Please design the hook that clamps a switch unit to an overhead bus duct. Each unit has two of this hand: 6,000 a year.

Positions are from the duct's mounting face and the axis of the hook's M6 screw. The duct's side is 12 mm inward of the axis, and its flange ends 30.5 mm behind the face. Reach 6 mm behind it.

A steel leg stands between, its outer face 8 mm from the axis. It is solid to 20.5 mm; its window is then 20 mm wide, centred on the axis, and 27 mm from 32.5 to 44.5 mm, where it reaches 7 mm further to the left, seen from outside with the mounting face on top. The nut and its shelf jut out from 20.5 to 28.5 mm, ending 7 mm beyond the axis.

The screw clamps with 750 N; pulling on the unit loads the hook with 160 N. With 3 mm of slack, the fitter swings it clear by thumb, overhead. Stay within 49 mm of the axis.

A screw 12 mm outside the duct pulls on a nose that bears inside it, so the hook wants to tip. I made it a U round the nut's shelf. The lower ear is the nose; the upper ear bears on the solid leg and resists the tipping.

The nose reaches 18 mm from the axis, 6 mm behind the flange. Its clamping force acts about 15 mm from the screw. Beside the 6.6 mm hole the 4 mm steel is widened to 21 mm, which gives 750 × 15/38.4 = 293 MPa. At the back's 15 mm width it would be 502 MPa, beyond S355's 355 MPa.

A thumb tab stands up about 24 mm from the axis, for turning the hook. One corner of the upper ear is rounded to 7.5 mm, so that it swings clear of the leg.

The hook is cut and bent in a progressive die, drilled and phosphated. Its bends have an inside radius of one thickness.

CAD program (FreeCAD, mm):

```python
"""Left hook. A U: the lower ear is the nose behind the duct's flange; the upper one bears on the leg, and carries the thumb lever.

Drawn clamped. The origin is on the screw's axis, at the nose's underside; the duct's mounting face is at z = 34.5, and +y points to the duct.
"""

import FreeCAD as App
import Part
from FreeCAD import Vector

HOOK_T = 4
M6_CLEAR = 6.6
PIVOT_OUT = 8
HOOK_H = 22.5
HOOK_W = 15
HOOK_BACK = 13
NOSE = 18
NOSE_W = 18
HOOK_SEAT_W = 21  # the hook is wider beside its screw's hole
LEVER_W, LEVER_L, LEVER_OFFSET, LEVER_ANGLE, THUMB = 13, 16, 2, 45, 8
Z = Vector(0, 0, 1)


def bent(t, first, bends):
    """Section of a strip, bent to the left, that starts along +x and lies on y = 0."""
    sides, starts, ends = [], [], []
    for inset in (0, t):
        along, left = Vector(1, 0, 0), Vector(0, 1, 0)
        start = left * inset
        end = start + along * first
        run = [Part.makeLine(start, end)]
        for angle, radius, straight in bends:
            r = radius + t - inset
            centre = end + left * r
            middle = centre - App.Rotation(Z, angle / 2).multVec(left) * r
            turn = App.Rotation(Z, angle)
            along, left = turn.multVec(along), turn.multVec(left)
            bend_end = centre - left * r
            run.append(Part.Arc(end, middle, bend_end).toShape())
            end = bend_end + along * straight
            run.append(Part.makeLine(bend_end, end))
        sides.append(run)
        starts.append(start)
        ends.append(end)
    outer, inner = sides
    edges = outer + [Part.makeLine(ends[0], ends[1])] + inner[::-1] + [Part.makeLine(starts[1], starts[0])]
    return Part.Face(Part.Wire(edges))


t = HOOK_T
top, web = HOOK_H - t, HOOK_BACK - 2 * t
outward = App.Placement(Vector(0, 0, 0), App.Rotation(Vector(0, -1, 0), Vector(0, 0, 1), Vector(-1, 0, 0), "ZXY"))

section = bent(t, web + PIVOT_OUT, [(90, t, HOOK_H - 4 * t), (90, t, web + PIVOT_OUT)])
section.translate(Vector(-PIVOT_OUT, 0, -HOOK_W / 2))
hook = section.extrude(Vector(0, 0, HOOK_W)).transformed(outward.toMatrix())

seat_x, nose_x = HOOK_SEAT_W / 2, NOSE_W / 2
back, front = (HOOK_SEAT_W - HOOK_W) / 2, (HOOK_SEAT_W - NOSE_W) / 2
right = [
    (seat_x - back, -web),
    (seat_x, back - web),
    (seat_x, web - front),
    (nose_x, web),
    (nose_x, NOSE),
]
points = [Vector(x, y, 0) for x, y in right] + [Vector(-x, y, 0) for x, y in reversed(right)]
nose = Part.Face(Part.makePolygon(points + points[:1])).extrude(Vector(0, 0, t))
corners = [e for e in nose.Edges if e.CenterOfMass.y > NOSE - 0.01 and abs(e.CenterOfMass.x) > nose_x - 0.01]
nose = nose.makeFillet(8, corners)
hook = hook.fuse(nose).removeSplitter()

section = bent(t, LEVER_L + t, [(90, t, THUMB)])
section.translate(Vector(-t, top, LEVER_OFFSET))
turned = App.Placement(Vector(0, 0, 0), App.Rotation(Z, -LEVER_ANGLE)) * outward
lever = section.extrude(Vector(0, 0, LEVER_W)).transformed(turned.toMatrix())
hook = hook.fuse(lever).removeSplitter()

hook = hook.cut(Part.makeBox(2 * LEVER_L, LEVER_W, t, Vector(-LEVER_L, PIVOT_OUT, top)))
relief = Part.makeBox(t, LEVER_W, t, Vector(-HOOK_W / 2 - t, t / 2 - web - LEVER_W, top))  # bend relief
hook = hook.cut(relief).removeSplitter()

corner = Vector(HOOK_W / 2, PIVOT_OUT, top + t / 2)
hook = hook.makeFillet(HOOK_W / 2, [e for e in hook.Edges if (e.CenterOfMass - corner).Length < 0.01])  # swings clear of the leg
hook = hook.cut(Part.makeCylinder(M6_CLEAR / 2, t))

result = hook.removeSplitter()
Part.show(result)
```
